Bearing for the rotor shaft of a cheap toy drone, one at each end of a nylon tube. Eight go into each aircraft, 800,000 a year, so each may cost cents at most.

- Shaft: 1.96 mm ground stainless steel, up to 5,600 rpm.
- Tube: 3.00 mm hole, 1.8 mm deep, in a tube 4.4 mm across. The bush goes in from the end and must stay there for life, also in damp nylon.
- A plastic hub turns 0.6 mm from the tube's end face. In flight it presses on the lower bush with 0.53 N, and should never rub on the tube.
- Radial load: 0.7 N running; up to 10 N at rest, from a push on the propeller.
- Grease can be put in once, at assembly.

At 5,600 rpm the shaft's surface moves at 0.58 m/s. With 0.7 N on a bore 2 mm wide and 2 mm long the pressure is 0.18 MPa, and 2.5 MPa under the push at rest, so a greased plain bearing is enough and a ball bearing would be money wasted. Free-cutting brass runs well on steel, doesn't rust, and can be turned complete from bar in one holding, which keeps bore, seat and flange true to each other.

The bore is 2.00 mm, for 0.04 mm of play. The body is 1.6 mm long, a little shorter than its hole, so the flange always seats first. It is turned to 3.04 mm, and a straight knurl, rolled up to 3.10 mm over the crests, bites into the nylon. A small cone at the end starts it straight. Very damp air can widen a 3 mm hole in nylon by some 1.5%, or 0.045 mm: a plain body, only 0.04 mm larger than its hole, would come loose, but the knurl still has 0.055 mm of bite. The model shows the knurl as a plain cylinder over its crests, so the drawing has to call for it by name.

The flange is 4 mm across, inside the tube's outline, and 0.4 mm thick. That leaves the hub 0.2 mm of float and gives it brass to run on.

The model, in build123d:

```python
"""Bush. The flange stands on z = 0, the body points down. The seat is knurled to bite in the nylon; it is drawn plain, as wide as the knurl's crests"""

from build123d import *

BUSH_BITE = 0.1  # of the knurl's crests, on the diameter: they still grip when damp widens the hole by 0.045
BUSH_BORE, BUSH_SEAT_D, BUSH_L, BUSH_FLANGE_D, BUSH_FLANGE_T = 2, 3, 1.6, 4, 0.4
BUSH_LEAD = (0.15, 0.3)  # across, along

with BuildPart() as bush:
    with BuildSketch(Plane.XZ):
        seat = (BUSH_SEAT_D + BUSH_BITE) / 2
        Polygon((BUSH_BORE / 2, -BUSH_L), (seat - BUSH_LEAD[0], -BUSH_L), (seat, BUSH_LEAD[1] - BUSH_L), (seat, 0), (BUSH_FLANGE_D / 2, 0), (BUSH_FLANGE_D / 2, BUSH_FLANGE_T), (BUSH_BORE / 2, BUSH_FLANGE_T), align=None)
    revolve(axis=Axis.Z)

result = bush.part
```
